We need the front plate of a 24-port, 1U patch panel. It carries the panel in the rack and frames the sockets. Measure x from the centre, z up from the bottom edge, and depth back from the plate's rear face.

- Rack: face 482.6 x 43.65 mm, M6 fixings at 465.1 x 31.75.
- Jacks: three groups at x = -140, 0 and 140 pass right through. Each fills 134 mm of width, from z 13.1 to 29.4. Spring fingers on their screens must press up on bare metal at z 30.8.
- Bezels: one per group, 139.6 x 38, centred at z 22.5. Each has six snap pegs, 2.8 wide and 2.7 high (3.6 over the barbs), at (±25.2, ±14) and (±58.8, -14) from its centre.
- Body: a steel tray whose floor has its underside at z 1.5. It stays on for good.
- Cover: its front lip, top at z 41.65, starts 1.5 behind the plate and must be kept from lifting.

The body weighs up to 1.7 kg. Indoor use, 20,000 a year.

The plate hangs the whole body on four screws, so it is 1.5 mm galvanised steel with a flange folded back along each long edge.

- The lower flange is 13 mm deep. The tray's floor lies on it and is spot welded there.
- The upper flange is 9 mm deep. It covers 7.5 mm of the cover's lip, with 0.5 mm between them.
- Both are 418 mm wide and end at 1.5 mm relief slots, so the ears stay flat.
- Three windows, 135 x 18.3 mm, clear the jacks by 0.5 mm at each end. Their upper edges lie at z 30.8 for the spring fingers. A 5 mm web remains between windows.
- Peg holes are 3.6 x 3 mm, so the 3.6 mm barbs must squeeze to pass. The upper ones end 3 mm from the bend, twice the thickness, so that folding doesn't distort them.

A compound die pierces and blanks the sheet, and a brake folds it. Powder coat goes on after welding, with the upper window edges, peg holes and rack screw seats masked.

The model, in FreeCAD:

```python
"""Front plate."""

import math

import FreeCAD as App
import Part
from FreeCAD import Vector

PANEL_W, PANEL_H, PLATE_T, PLATE_R, EAR_R = 482.6, 43.65, 1.5, 1.2, 3
RACK_X, RACK_Z, RACK_SLOT = 465.1, 31.75, (11.5, 6.8)
FLANGE_W, FLANGE_D = 418, 9
LAP_D = 13  # the lower flange takes the spot welds
WINDOW_W, WINDOW_Z = 135, (12.5, 30.8)  # eight jacks stand free in it; its upper edge is bare, for their shields' fingers
PITCH = 16.8
GROUP_PITCH = 140
GROUPS = [-GROUP_PITCH, 0, GROUP_PITCH]
BEZEL_Z = 22.5
SNAPS = [(k * PITCH, 14) for k in (-1.5, 1.5)] + [(k * PITCH, -14) for k in (-3.5, -1.5, 1.5, 3.5)]  # split pegs
SNAP_HOLE = (3.6, 3)


def rounded(width, height, radius, x, z):
    """Upright block as thick as the plate, centred at x and z, with rounded corners."""
    block = Part.makeBox(width, PLATE_T, height, Vector(x - width / 2, 0, z - height / 2))
    corners = [e for e in block.Edges if abs(e.tangentAt(e.FirstParameter).y) > 0.9]
    return block.makeFillet(radius, corners)


def slot(length, width):
    """Slot through the plate, lying along x and centred at the origin."""
    r = width / 2
    s = length / 2 - r
    outline = [
        Part.LineSegment(Vector(-s, 0, -r), Vector(s, 0, -r)),
        Part.Arc(Vector(s, 0, -r), Vector(s + r, 0, 0), Vector(s, 0, r)),
        Part.LineSegment(Vector(s, 0, r), Vector(-s, 0, r)),
        Part.Arc(Vector(-s, 0, r), Vector(-s - r, 0, 0), Vector(-s, 0, -r)),
    ]
    wire = Part.Wire([g.toShape() for g in outline])
    return Part.Face(wire).extrude(Vector(0, PLATE_T, 0))


def bent(depth):
    """Lower flange of the given depth, with its bend up to the plate."""
    x = -FLANGE_W / 2
    c = math.sqrt(0.5)
    a = Vector(x, -depth, 0)
    b = Vector(x, -PLATE_R, 0)
    outer = Vector(x, -PLATE_R + edge * c, edge - edge * c)
    d = Vector(x, PLATE_T, edge)
    e = Vector(x, 0, edge)
    inner = Vector(x, -PLATE_R + PLATE_R * c, edge - PLATE_R * c)
    f = Vector(x, -PLATE_R, PLATE_T)
    g = Vector(x, -depth, PLATE_T)
    outline = [
        Part.LineSegment(a, b),
        Part.Arc(b, outer, d),
        Part.LineSegment(d, e),
        Part.Arc(e, inner, f),
        Part.LineSegment(f, g),
        Part.LineSegment(g, a),
    ]
    wire = Part.Wire([s.toShape() for s in outline])
    return Part.Face(wire).extrude(Vector(FLANGE_W, 0, 0))


edge = PLATE_T + PLATE_R
plate = rounded(PANEL_W, PANEL_H, EAR_R, 0, PANEL_H / 2)

rack_slot = slot(*RACK_SLOT)
rack_slots = [
    rack_slot.translated(Vector(x, 0, PANEL_H / 2 + z))
    for x in (-RACK_X / 2, RACK_X / 2)
    for z in (-RACK_Z / 2, RACK_Z / 2)
]

# bend reliefs
relief = slot(2 * (edge + PLATE_T), PLATE_T).rotated(Vector(0, 0, 0), Vector(0, 1, 0), 90)
relief_w = FLANGE_W + PLATE_T
reliefs = [relief.translated(Vector(x, 0, z)) for x in (-relief_w / 2, relief_w / 2) for z in (0, PANEL_H)]
strips = [Part.makeBox(relief_w, PLATE_T, 2 * edge, Vector(-relief_w / 2, 0, z - edge)) for z in (0, PANEL_H)]

windows = [rounded(WINDOW_W, WINDOW_Z[1] - WINDOW_Z[0], 0.8, g, sum(WINDOW_Z) / 2) for g in GROUPS]
snap_holes = [rounded(*SNAP_HOLE, 0.4, g + x, BEZEL_Z + z) for g in GROUPS for x, z in SNAPS]

plate = plate.cut(rack_slots).cut(reliefs).cut(strips).cut(windows).cut(snap_holes)

lower = bent(LAP_D)
upper = bent(FLANGE_D).mirror(Vector(0, 0, PANEL_H / 2), Vector(0, 0, 1))

result = plate.fuse(lower).fuse(upper).removeSplitter()
Part.show(result)
```
